This pinion takes the drive from a servo motor to the first gear of a robot's shoulder. Distances run from the motor's flange along its shaft.

- Motor shaft: 24 mm, ending at 50 mm, with an 8 × 7 × 32 key and an M8 thread 22 mm deep in its end. A thicker part of the rotor ends at 6 mm.
- Driven gear: module 2, 75 teeth, 20° pressure angle, from 79 to 95 mm, on a parallel axis 96 mm away.
- Support bearing: 40 × 62 × 12, from 48 to 60 mm. Its outer ring floats in the housing, so the pinion must hold the inner ring.

Peak torque is 27 N m in both directions, at up to 3,830 rpm, in oil. The pinion has to come off the shaft for service. Yearly need: 800.

Centres of 96 mm at module 2 make 96 teeth in all, so the pinion has 21. The peak tooth force is 27 / 0.021 = about 1,300 N. Over the gear's 16 mm that is about 120 MPa at the root, which case-hardened 16MnCr5 carries easily. The teeth are 19 mm long and overlap the gear at both ends.

Behind them the shank drops to 36.5 mm, just under the 37 mm root diameter, so the hob can run out over 15 mm. A 44 mm collar and a circlip hold the bearing on its ground seat.

The 24 mm bore has a keyway, slotted into a relief at its blind end. The keyway's floor lies 15.3 mm from the axis and its corners 15.8 mm, so in a relief of 30 mm, whose wall lies at 15 mm, the slotting tool would run into 0.3 to 0.8 mm of solid steel. The relief is therefore 33 mm across, which clears the corners by 0.7 mm and leaves 2.25 mm of wall under the circlip's groove. In the program it is part of the bore's profile, `inside`: as a groove of 33 mm it would be cut from outside, through the end of the bearing's seat and the circlip's groove. An M8 screw runs through the pinion into the shaft, with its head sunk 10 mm into the toothed end. Bore and bearing seat are ground in one holding, so the teeth's support runs true to the motor.

The model, in build123d:

```python
"""Pinion 2."""

import math
from collections import namedtuple
from functools import cache
from build123d import *

Facing = namedtuple("Facing", "at d stock spigot", defaults=[0])  # a round face, with the stock above it
Bore = namedtuple("Bore", "at d depth lead", defaults=[0.5])  # lead: the chamfer at its mouth
Pocket = namedtuple("Pocket", "at corners height lead", defaults=[0])  # at: its floor
Holes = namedtuple("Holes", "at spots d depth kind sink", defaults=["drill", None])  # drill, flat, tap or ream; sink: a counterbore (d, height) above the plane
Slot = namedtuple("Slot", "at start end w depth")
Notch = namedtuple("Notch", "at start end depth", defaults=[1.5])  # a 90 degree V right across a land, for a gauge pin
Contour = namedtuple("Contour", "at corners depth stock")  # an outside wall, down from the plane
Round = namedtuple("Round", "outside inside grooves threads cuts keyway", defaults=[(), (), (), (), None])  # a turned piece: corners (r, z) with z rising; grooves (d, z0, z1); keyway (bore, z0, z1)
Gear = namedtuple("Gear", "module teeth start end")
Motor = namedtuple("Motor", "frame length flange_t notch pilot_d circle screw screw_l shaft_d shaft_l key_l cap sockets stator")
PITCH = {2.5: 0.45, 3: 0.5, 4: 0.7, 5: 0.8, 6: 1, 8: 1.25, 10: 1.5, 12: 1.75, 14: 1.5, 16: 1.5, 24: 1}  # M14 to M24 are fine threads, for plugs and optics
CLEAR = {2.5: 2.9, 3: 3.4, 4: 4.5, 5: 5.5, 6: 6.6, 8: 9, 10: 11, 12: 13.5}  # ISO 273, medium
KEYS = {10: (3, 3, 1.8, 1.4), 14: (5, 5, 3, 2.3), 20: (3, 3, 1.7, 1.5), 24: (8, 7, 4, 3.3)}  # DIN 6885 by shaft: width, height, depth in shaft, in hub; the entry for 20 is a smaller key, for a thin tube in another part
CIRCLIPS = {10: (9.6, 1, 1.8, 3.3, 1.5, 2.4), 14: (13.4, 1, 2.1, 3.5, 1.7, 3.3), 32: (33.7, 1.2, 3.2, 5.4, 2.5, 6.6), 40: (37.5, 1.75, 4.4, 6, 2.5, 5)}  # DIN 471 and 472: groove, thickness, width, lug, hole, gap
BEARINGS = {6700: (10, 11.4, 15, 4), 6800: (10, 12.9, 19, 5), 6900: (10, 13.8, 22, 6), 6804: (20, 23.8, 32, 7), 6810: (50, 55, 65, 7), 6908: (40, 46.8, 62, 12)}  # bore, over the inner ring, outside, width
TIGHT = 0.01  # on a dowel or a large bearing's seat, and off the bore of a keyed hub that is pressed on
PRESSURE_ANGLE = math.radians(20)
BACKLASH = 0.05
RUN_OUT = 3  # pitches of drilled hole under a thread


def on(at, x=0, y=0, z=0):
    return Plane(at.from_local_coords((x, y, z)), x_dir=at.x_dir, z_dir=at.z_dir)


def polar(r, angle, centre=(0, 0)):
    return centre[0] + r * math.cos(math.radians(angle)), centre[1] + r * math.sin(math.radians(angle))


def box(x0, y0, x1, y1, r=0):
    return [(x0, y0, r), (x1, y0, r), (x1, y1, r), (x0, y1, r)]


def steps(z, *sections, lead=0.5, bore=False):
    """The corners of a stepped shaft or bore that starts at z, from (diameter, end) pairs, with a chamfer on each edge."""
    corners, sizes = [], [math.inf if bore else 0, *(d for d, _ in sections), math.inf if bore else 0]
    for (d, end), before, after in zip(sections, sizes, sizes[2:]):
        corners += [(d / 2, at, -lead if d and (other - d if bore else d - other) > 4 * lead else 0) for at, other in ((z, before), (end, after))]
        z = end
    return corners


def bored(z, *sections, lead=0.5):
    return steps(z, *sections, lead=lead, bore=True)


CENTRE = ((0, 0),)
TURN_MOTOR = Motor(126, 222, 12, 23, 110, 140, 8, 25, 24, 50, 32, ((48, 20),), ((-26, 82, 196, 135, 30), (12, 92, 144, 100, 21)), (100, 58))
PILOT_L = 5
GEAR_MODULE = 2
PINION_TEETH = 21
GEAR_FROM, GEAR_W = 31, 16  # the driven gear: how far it lies behind the seat of the reducer that it turns, and its width
MOTOR_2_OUT = 68
SEAT_2 = 58
PINION_2_L = MOTOR_2_OUT + SEAT_2 - GEAR_FROM + 1
PINION_W, PINION_SINK, PINION_SHANK, HOB_RUN_OUT = GEAR_W + 3, 10, 36.5, 15
SUPPORT, SUPPORT_UP = 6908, PINION_W + HOB_RUN_OUT + 2  # a ball bearing so far from each pinion's end takes the tooth force off the motor's shaft; its outer ring floats
SUPPORT_BORE, _, SUPPORT_D, SUPPORT_W = BEARINGS[SUPPORT]


def pinion(length):
    """A main pinion and its teeth, along -z from the motor's flange."""
    d, end, seat = TURN_MOTOR.shaft_d, -TURN_MOTOR.shaft_l, SUPPORT_UP - length
    clip, (groove, t, *_) = seat + SUPPORT_W, CIRCLIPS[SUPPORT_BORE]
    outside = steps(-length, (GEAR_MODULE * (PINION_TEETH + 2), PINION_W - length), (PINION_SHANK, seat - 2), (SUPPORT_BORE + 4, seat), (SUPPORT_BORE + TIGHT, clip + 5), (PINION_SHANK, -COUPLING_FROM), lead=0.6)
    outside[4] = (*outside[4][:2], 0)  # the hob's run-out is a plunged groove
    inside = [*bored(-length, (15, PINION_SINK - length), (CLEAR[8], end), (33, end + 4.15), lead=0), (d / 2, end + 4.15), (d / 2, -COUPLING_FROM, -0.5)]  # 33: the relief, which clears the keyway's corners
    return (Round(outside, inside, [(groove, clip, clip + t + 0.1)], keyway=(d, end + 2, -COUPLING_FROM)),
            Gear(GEAR_MODULE, PINION_TEETH, -length, PINION_W - length))


COUPLING_FROM = PILOT_L + 1


def corner_path(corners, closed=True):
    """The way round corners (x, y) or (x, y, r), where r > 0 rounds and r < 0 chamfers: (point, radius, middle) for each move; a radius > 0 turns left."""
    moves = []
    for k, corner in enumerate(corners):
        here, r = complex(*corner[:2]), corner[2] if len(corner) > 2 else 0
        if not r or not closed and k in (0, len(corners) - 1):
            moves.append((here, 0, None))
            continue
        back, on = (complex(*corners[i % len(corners)][:2]) - here for i in (k - 1, k + 1))
        back, on = back / abs(back), on / abs(on)
        half = math.acos(max(-1, (back / on).real)) / 2
        reach = r / math.tan(half) if r > 0 else -r
        middle = here + (back + on) / abs(back + on) * r * (1 / math.sin(half) - 1) if r > 0 else None
        moves += [(here + back * reach, 0, None), (here + on * reach, math.copysign(r, (back / on).imag) if r > 0 else 0, middle)]
    return [m for m, before in zip(moves, moves[-1:] + moves) if abs(m[0] - before[0]) > 1e-6]


def inset(corners, by):
    """An outline moved inward, or outward if by is negative."""
    points = [complex(*c[:2]) for c in corners]
    if sum((a.conjugate() * b).imag for a, b in zip(points, points[1:] + points[:1])) < 0:
        return inset(corners[::-1], by)
    out = []
    for a, b, c, corner in zip(points[-1:] + points, points, points[1:] + points[:1], corners):
        n, m = 1j * (b - a) / abs(b - a), 1j * (c - b) / abs(c - b)
        p, r = b + by * (n + m) / (1 + (n / m).real), corner[2] if len(corner) > 2 else 0
        out.append((p.real, p.imag, r and max(r - by * math.copysign(1, (m / n).imag), 0)))
    return out


def outline(corners, at=Plane.XY):
    moves, xy = corner_path(corners), lambda p: at.from_local_coords((p.real, p.imag, 0))
    return Wire([Edge.make_three_point_arc(xy(a[0]), xy(b[2]), xy(b[0])) if b[1] else Edge.make_line(xy(a[0]), xy(b[0])) for a, b in zip(moves, moves[1:] + moves[:1])])


def prism(corners, at, height, draft=0, edge=0, mode=Mode.ADD):
    """Extrudes an outline, with draft and a radius on its far edge."""
    solid = extrude(Face(outline(corners, at)), height, dir=at.z_dir, mode=Mode.PRIVATE).solid()
    if draft:
        sides = [f for f in solid.faces() if abs(f.normal_at().dot(at.z_dir)) < 0.5]
        solid = solid.draft(sides, at, draft)
    if edge:
        solid = solid.fillet(edge, solid.faces().sort_by(Axis(at.origin, at.z_dir))[-1].edges())
    add(solid, mode=mode)


def turned(profile, at=Plane.XY, mode=Mode.ADD):
    """Revolves a profile of corners (radius, height) about the plane's z."""
    revolve(Face(outline(profile, Plane(at.origin, x_dir=at.x_dir, z_dir=-at.y_dir))), Axis(at.origin, at.z_dir), mode=mode)


def rod(d, z0, z1, at=Plane.XY, spots=CENTRE, mode=Mode.ADD):
    add([Solid.make_cylinder(d / 2, z1 - z0, on(at, *spot, z0)) for spot in spots], mode=mode)


def tool_shapes(cut):
    """What the tools take away for one machined feature."""
    def revolved(profile, at):
        return Solid.revolve(Face(outline(profile, Plane(at.origin, x_dir=at.x_dir, z_dir=-at.y_dir))), 360, Axis(at.origin, at.z_dir))
    if isinstance(cut, Facing):
        return [revolved(box(cut.spigot / 2, 0, cut.d / 2, cut.stock + 1), cut.at)]
    if isinstance(cut, Pocket):
        mouth = [Solid.make_loft([outline(inset(cut.corners, -by), on(cut.at, z=cut.height - cut.lead + by)) for by in (-0.2, cut.lead + 0.2)], True)] if cut.lead else []
        return [Solid.extrude(Face(outline(cut.corners, cut.at)), cut.at.z_dir * (cut.height + 1)), *mouth]
    if isinstance(cut, Slot):
        a, b = Vector(cut.start), Vector(cut.end)
        with BuildSketch(on(cut.at, *((a + b) / 2 - (0, 0, cut.depth))), mode=Mode.PRIVATE) as floor:
            SlotCenterToCenter((b - a).length, cut.w, math.degrees(math.atan2((b - a).Y, (b - a).X)))
        return [Solid.extrude(floor.sketch.face(), cut.at.z_dir * (cut.depth + 0.2))]
    if isinstance(cut, Notch):
        a, b = (cut.at.from_local_coords((*p, 0)) for p in (cut.start, cut.end))
        half = cut.depth + 0.2
        return [Solid.extrude(Face(outline([(-cut.depth, 0), (0.2, -half), (0.2, half)], Plane(a, x_dir=cut.at.z_dir, z_dir=b - a))), b - a)]
    r = cut.d / 2
    if isinstance(cut, Bore):
        return [revolved([(0, -cut.depth), (r, -cut.depth), *([(r, -cut.lead), (r + cut.lead + 0.2, 0.2)] if cut.lead else [(r, 0.2)]), (0, 0.2)], cut.at)]
    low, end = (r - PITCH[cut.d] / 2, cut.depth + RUN_OUT * PITCH[cut.d]) if cut.kind == "tap" else (r - 0.1, cut.depth + 1) if cut.kind == "ream" else (r, cut.depth)
    profile = [(0, -end - (0 if cut.kind == "flat" else low * math.tan(math.radians(20)))), (low, -end), *([(low, -cut.depth), (r, -cut.depth)] if low < r else [])]
    profile += [(r, 0), (cut.sink[0] / 2, 0), (cut.sink[0] / 2, cut.sink[1] + 1), (0, cut.sink[1] + 1)] if cut.sink else [(r, 0.2), (0, 0.2)]
    return [revolved(profile, on(cut.at, *spot)) for spot in cut.spots]


def machine(cuts):
    """Faces, bores and pockets one by one, then all the holes."""
    for cut in cuts:
        if not isinstance(cut, (Holes, Contour)):
            add(tool_shapes(cut), mode=Mode.SUBTRACT)
    for flat in (True, False):
        if holes := [shape for cut in cuts if isinstance(cut, Holes) and (cut.kind == "flat") == flat for shape in tool_shapes(cut)]:
            add(holes, mode=Mode.SUBTRACT)


def radius_at(corners, z):
    return [c[0] for c in corners if c[1] <= z][-1]


def inner_groove(piece, d, z):
    return bool(piece.inside) and d < radius_at(piece.inside, z) + radius_at(piece.outside, z)


def round_body(piece):
    """Revolves a Round, then cuts its grooves, female threads, keyway and milled features."""
    inside = piece.inside or [(0, piece.outside[0][1]), (0, piece.outside[-1][1])]
    turned([*piece.outside, *inside[::-1]])
    for d, z0, z1 in piece.grooves:
        turned(box(d / 2, z0, radius_at(inside, z0) - 0.2 if inner_groove(piece, d, z0) else radius_at(piece.outside, z0) + 0.2, z1), mode=Mode.SUBTRACT)
    for thread in piece.threads:
        if not thread.male:
            rod(thread.d, *sorted(thread[3:]), mode=Mode.SUBTRACT)
    if piece.keyway:
        keyway(*piece.keyway)
    machine(piece.cuts)


def keyway(bore, z0, z1):
    w, _, _, depth = KEYS[bore]
    prism(box(0, -w / 2, bore / 2 + depth, w / 2), Plane.XY.offset(z0), z1 - z0, mode=Mode.SUBTRACT)


def flank(module, teeth, backlash=BACKLASH):
    """An involute flank of 20 degrees from the root to the tip: radius, and angle from the middle of the tooth."""
    pitch, involute = module * teeth / 2, lambda a: math.tan(a) - a
    base, root, tip = pitch * math.cos(PRESSURE_ANGLE), pitch - 1.25 * module, pitch + module
    half = lambda r: math.degrees((math.pi - 2 * backlash) / 2 / teeth + involute(PRESSURE_ANGLE) - involute(math.acos(base / r)))
    low = max(base, pitch - 0.9 * module)
    return [(root, 180 / teeth - math.degrees(0.1 * module / pitch)), *((r, half(r)) for r in (low, (low + tip) / 2, tip))]


def cut_teeth(gear):
    (root, at_root), *points = flank(gear.module, gear.teeth)
    step = 360 / gear.teeth
    with BuildSketch(Plane.XY.offset(gear.start), mode=Mode.PRIVATE) as gaps:
        with BuildLine():
            left, right = ThreePointArc(*(polar(r, a) for r, a in points)), ThreePointArc(*(polar(r, step - a) for r, a in points))
            Polyline(left @ 1, polar(points[-1][0] + 1, step / 2), right @ 1)
            floor = Line(polar(root, at_root), polar(root, step - at_root))
            TangentArc(floor @ 0, left @ 0, tangent=-(floor % 0))
            TangentArc(floor @ 1, right @ 0, tangent=floor % 1)
        make_face()
    gap = Solid.extrude(gaps.sketch.face(), (0, 0, gear.end - gear.start))
    add([Rot(0, 0, step * k) * gap for k in range(gear.teeth)], mode=Mode.SUBTRACT)


def turned_piece(piece, gear=None):
    with BuildPart() as part:
        round_body(piece)
        if gear:
            cut_teeth(gear)
    return part.part


@cache
def make_pinion_2():
    return turned_piece(*pinion(PINION_2_L))


result = make_pinion_2()
```
